The electronics cabin of a spraying drone is open at the back, right in front of the liquid tank. Close it with a wall.

The wall stands on a flat plate; measure heights from there and half-widths from the midline. At this place the canopy's inner surface is 152 mm from the midline at the plate, 147 at 110 mm up, 122 at 134, 112 at 160, 55 at 173 and 45 at 177, with its crown at 180 mm, and its corners are rounded. The canopy is lowered from above and must not scrape on the wall. A foam seal, 4 mm thick, is glued to the wall's front face and closes the gap.

The plate has M3 threads 8.5 mm behind the wall's front face, on the midline and 110 mm to each side. They are reached from behind, before the tank goes in. The only load is the seal's pressure. Keep within 15 mm fore and aft. One for each of 1,500 drones a year.

With so little load, 1 mm sheet will do. I take 5052-H32, which bends well and, anodised, stands up to spray. It is laser-cut, so the canopy's outline costs nothing extra.

The edge follows the canopy 3 mm inside it. That gap lets the canopy come down freely, and the foam bridges it. The corners are rounded to 6 mm, as the canopy's are rounded too.

A foot along the whole lower edge is bent backward, with a 2 mm inner radius, and ends 13 mm behind the front face. It stiffens the long edge and puts the three 3.4 mm holes where a driver reaches them from the tank's side. The front face stays flat for the seal. I cut no opening in the wall, so spray can pass it only round its edges.

CAD program (OpenSCAD, mm):

```openscad
// Bulkhead, drawn lying on its front face: X runs across from the midline, Y up from the plate and Z backward.
//
// The canopy's figures are in the drone's own frame, where the plate's top is at BODY_HI and the wall's front face at BULKHEAD_X.

$fn = 96;

ARM_Z = 490;
RAIL_H = 45;
PLATE_T = 2;
BEND_R = 2;
RAIL_HI = ARM_Z + RAIL_H / 2;
BODY_HI = RAIL_HI + PLATE_T;
M3_CLEAR = 3.4;
// x, crown, edge, ledge, shoulder, rim, spine
CANOPY = [[-450, 564, [33, 559], [47, 553], [61, 547], 66, 0],
          [-410, 588, [54, 583], [68, 565], [81, 547], 86, 0],
          [-370, 613, [72, 604], [87, 576], [102, 549], 106, 0],
          [-330, 634, [87, 623], [99, 592], [122, 565], 127, 0],
          [-290, 653, [96, 640], [108, 610], [135, 586], 143, 0],
          [-250, 670, [104, 654], [116, 626], [143, 602], 152, 0],
          [-210, 684, [110, 667], [122, 639], [148, 615], 155.5, 0],
          [-170, 696, [115, 679], [125, 652], [150, 628], 156.5, 4],
          [-130, 706, [119, 690], [127, 663], [151, 640], 157, 6]];
SHELL_WALL = 2.2;
RIM_Z = 462;
SPINE_Y = 46;
BULKHEAD_X = -178;
BULKHEAD_T = 1;
BULKHEAD_GAP = 3;
BULKHEAD_SCREWS = [-110, 0, 110];
BULKHEAD_FOOT = 13;
BULKHEAD_SCREW_X = BULKHEAD_X + BULKHEAD_FOOT - 4.5;
CORNER_R = 6;

function unit(v) = v / norm(v);
function left(v) = [-v[1], v[0]];
function tenth(v) = round(v * 10) / 10;

// The arc that rounds the corner p between its neighbours a and b.
function fillet(a, p, b, r, steps = 12) =
    let (into = unit(p - a), out = unit(b - p),
         turn = atan2(cross(into, out), into * out),
         side = left(into) * r * sign(turn),
         centre = p - into * r * abs(tan(turn / 2)) + side)
    [for (i = [0:steps])
        let (t = turn * i / steps)
        centre - side * cos(t) - left(side) * sin(t)];

// An outline through corners [x, y, radius].
module outline(corners) {
    n = len(corners);
    points = [for (c = corners) [c[0], c[1]]];
    polygon([for (k = [0:n - 1])
        each corners[k][2] > 0
            ? fillet(points[(k + n - 1) % n], points[k], points[(k + 1) % n], corners[k][2])
            : [points[k]]]);
}

function roof(row, y) = row[1] - (row[1] - row[2][1]) * pow(y / row[2][0], 2);

// One side of a canopy section's outside, from the crown down to below the rim.
function section_corners(row) =
    let (edge = row[2], ledge = row[3], shoulder = row[4], rim = row[5], spine = row[6],
         inner = min(SPINE_Y, edge[0] / 2.4),
         outer = inner * 1.22)
    [[0, row[1] + spine],
     [inner, roof(row, inner) + spine],
     [outer, roof(row, outer)],
     edge, ledge, shoulder,
     [rim + (rim - shoulder[0]) * 20 / (shoulder[1] - RIM_Z), RIM_Z - 20]];

// One side of section k, from the crown down to the rim, drawn in by the wall.
function canopy_corners(k, wall) =
    let (before = CANOPY[max(k - 1, 0)],
         after = CANOPY[min(k + 1, len(CANOPY) - 1)],
         a = section_corners(before),
         b = section_corners(after),
         points = section_corners(CANOPY[k]),
         last = len(points) - 1)
    [for (i = [0:last])
        let (p = points[i],
             out = i < last ? unit(points[i + 1] - p) : unit(p - points[i - 1]),
             into = i > 0 ? unit(p - points[i - 1]) : [out[0], -out[1]],
             normal = left(unit(into + out)),
             square = normal * left(out),
             slope = normal * (b[i] - a[i]) / (after[0] - before[0]) * square,
             drawn = p - normal * (wall * norm([1, slope]) / square))
        i < last ? drawn : [drawn[0], p[1]]];

// One side of the canopy's inside at x, drawn in by inset, from the crown down to the upper plate.
function cabin_section(x, inset) =
    let (k = max([for (i = [0:len(CANOPY) - 1]) if (CANOPY[i][0] <= x) i]),
         share = (x - CANOPY[k][0]) / (CANOPY[k + 1][0] - CANOPY[k][0]),
         a = canopy_corners(k, SHELL_WALL + inset),
         b = canopy_corners(k + 1, SHELL_WALL + inset),
         half = [for (i = [0:len(a) - 1]) a[i] + (b[i] - a[i]) * share],
         last = len(half) - 1,
         p = half[last - 1],
         q = half[last],
         foot = p + (q - p) * ((BODY_HI - p[1]) / (q[1] - p[1])))
    [for (i = [0:last])
        let (c = i < last ? half[i] : foot)
        [tenth(c[0]), tenth(c[1] - BODY_HI)]];

// The foot that folds backward from the wall's lower edge.
module flange(width) {
    bend = BEND_R + BULKHEAD_T;
    step = 3.75;
    rotate([90, 0, 90])
        linear_extrude(height = width, center = true)
            polygon([
                for (a = [0:step:90]) [bend - bend * sin(a), bend - bend * cos(a)],
                [0, BULKHEAD_FOOT],
                [BULKHEAD_T, BULKHEAD_FOOT],
                for (a = [90:-step:0]) [bend - BEND_R * sin(a), bend - BEND_R * cos(a)]
            ]);
}

module bulkhead() {
    bend = BEND_R + BULKHEAD_T;
    section = cabin_section(BULKHEAD_X, BULKHEAD_GAP);
    last = len(section) - 1;
    foot = section[last][0];
    half = [for (i = [0:last])
        i < last ? [section[i][0], section[i][1], CORNER_R] : [foot, bend, 0]];

    difference() {
        union() {
            linear_extrude(height = BULKHEAD_T)
                outline([
                    each half,
                    for (i = [last:-1:1]) [-half[i][0], half[i][1], half[i][2]]
                ]);
            flange(2 * foot);
        }
        for (x = BULKHEAD_SCREWS)
            translate([x, 0, BULKHEAD_SCREW_X - BULKHEAD_X])
                rotate([90, 0, 0])
                    cylinder(d = M3_CLEAR, h = 4, center = true);
    }
}

bulkhead();
```
